Eighteen stationary ring gears a year are needed for the leg and waist drives of a running robot. Four planet wheels roll inside the ring. They have 26 teeth of module 1, 20°, shifted 0.4 modules outward, measure 28.4 mm over their shortened tips, and their axes lie on a 52 mm circle. They occupy the first 10.75 mm behind the ring's front face, which is the datum. That face bears on an aluminium lip with eight countersunk M4 holes, 45° apart, and four 4 mm dowels, 90° apart and each midway between two screws, all on a 92 mm circle; the dowels reach 6.3 mm into the ring. Round it is a 100 mm seat. A grease cover is sealed to the back, its rim no nearer than 12 mm from the front; its 76.94 mm spigot is centred in the ring's tooth tips and reaches 0.9 mm into them. The ring must hold 304 N m at the peak, in landing shocks.

The planets' orbit and size settle the teeth: 2 × (26 + 13) = 78 at module 1. Each planet pushes with 304 / 0.039 / 4 = 1950 N. With a form factor of 3.63 the planet's tooth root sees 1950 / 10.75 × 3.63 = 658 MPa. The ring's teeth take the same force and contact pressure, so the ring too is case-hardened 16MnCr5.

The ring is turned to 12 mm length, tapped and broached, then hardened with its holes plugged and quenched in a press. Hardening still moves it a little, so the outside and the dowel holes are ground afterwards. The outside is 99.88 mm and slips into its seat.

Four dowels carry the torque with 304 / 0.046 / 4 = 1650 N each, about 66 MPa on the holes' sides. The M4 screws only hold the ring against the lip. Behind the tooth roots 3.5 mm of steel remains at the holes.

The part in FreeCAD (millimetres):

```python
"""Fixed ring. Its front face, the datum, is at z = -14, and its back at z = -26."""

import math
import FreeCAD as App
import Part
from FreeCAD import Vector

EASY = 0.12
SNUG = 0.02  # play of a dowel in the piece that comes off it
LEAD = 0.4  # lead-in chamfer
MODULE = 1
FIXED_RING = 78
SHIFT = 0.4  # of the profiles, in modules: outward on planets and rings, inward on the sun
BACKLASH = 0.04  # off each tooth
STEP_Z = -14
CARRIER_BACK = -25
FIXED_RING_D = 100
FIXED_RING_BOLTS = 92
COVER_T = 1
RING_TEETH = dict(module=MODULE, shift=SHIFT, tip=0.9, root=1.1, fillet=0.3)
DOWN = Vector(0, 0, -1)


def polar(r, angle, z):
    return Vector(r * math.cos(math.radians(angle)), r * math.sin(math.radians(angle)), z)


def evenly(count, first=0):
    return [first + 360 * k / count for k in range(count)]


def circle_of(d, angles, z=0):
    """Places on a bolt circle."""
    return [polar(d / 2, a, z) for a in angles]


def drilled(shape, at, d, depth):
    return shape.cut([Part.makeCylinder(d / 2, depth, p, DOWN) for p in at])


def seat(shape, at, d, depth):
    """A reamed or bored hole with its lead-in."""
    shape = drilled(shape, at, d, depth)
    return shape.cut([Part.makeCone(d / 2 + LEAD, d / 2, LEAD, p, DOWN) for p in at])


def flanks(teeth, z):
    """For each gap of a ring, 20 degree involute: points down one flank, over the root and up the other flank."""
    g, pressure = RING_TEETH, math.radians(20)
    module = g["module"]
    r = module * teeth / 2
    base = r * math.cos(pressure)
    root = r + module * (g["shift"] + g["root"])
    tip = r + module * (g["shift"] - g["tip"])
    foot = root - module * g["fillet"]
    involute = lambda a: math.tan(a) - a
    width = module * (math.pi / 2 + 2 * g["shift"] * math.tan(pressure)) + BACKLASH
    side = [(q, math.degrees(width / (2 * r) + involute(pressure) - involute(math.acos(min(base / q, 1)))))
            for q in (tip, (tip + foot) / 2, foot)]
    return [[polar(q, a - t, z) for q, t in side + [(root, 0)]] + [polar(q, a + t, z) for q, t in side[::-1]]
            for a in evenly(teeth)]


def gear(teeth, z):
    """The face of a ring's opening with a gap on +x."""
    gaps, edges = flanks(teeth, z), []
    for gap, after in zip(gaps, gaps[1:] + gaps[:1]):
        for run in (gap[:3], gap[2:5], gap[4:]):
            edges.append(Part.Arc(*run).toShape())
        edges.append(Part.LineSegment(gap[-1], after[0]).toShape())
    return Part.Face(Part.Wire(edges))


FIXED_RING_ANGLES, FIXED_RING_DOWELS = evenly(8), evenly(4, 22.5)
FIXED_RING_BACK = CARRIER_BACK - COVER_T


def make_fixed_ring():
    depth = STEP_Z - FIXED_RING_BACK
    ring = Part.makeCylinder((FIXED_RING_D - EASY) / 2, depth, Vector(0, 0, FIXED_RING_BACK))
    ring = ring.makeChamfer(LEAD, [e for e in ring.Edges if isinstance(e.Curve, Part.Circle)])
    ring = ring.cut(gear(FIXED_RING, FIXED_RING_BACK).extrude(Vector(0, 0, depth)))
    ring = drilled(ring, circle_of(FIXED_RING_BOLTS, FIXED_RING_ANGLES, STEP_Z), 4, depth)
    return seat(ring, circle_of(FIXED_RING_BOLTS, FIXED_RING_DOWELS, STEP_Z), 4 + SNUG, depth)


result = make_fixed_ring()
Part.show(result)
```
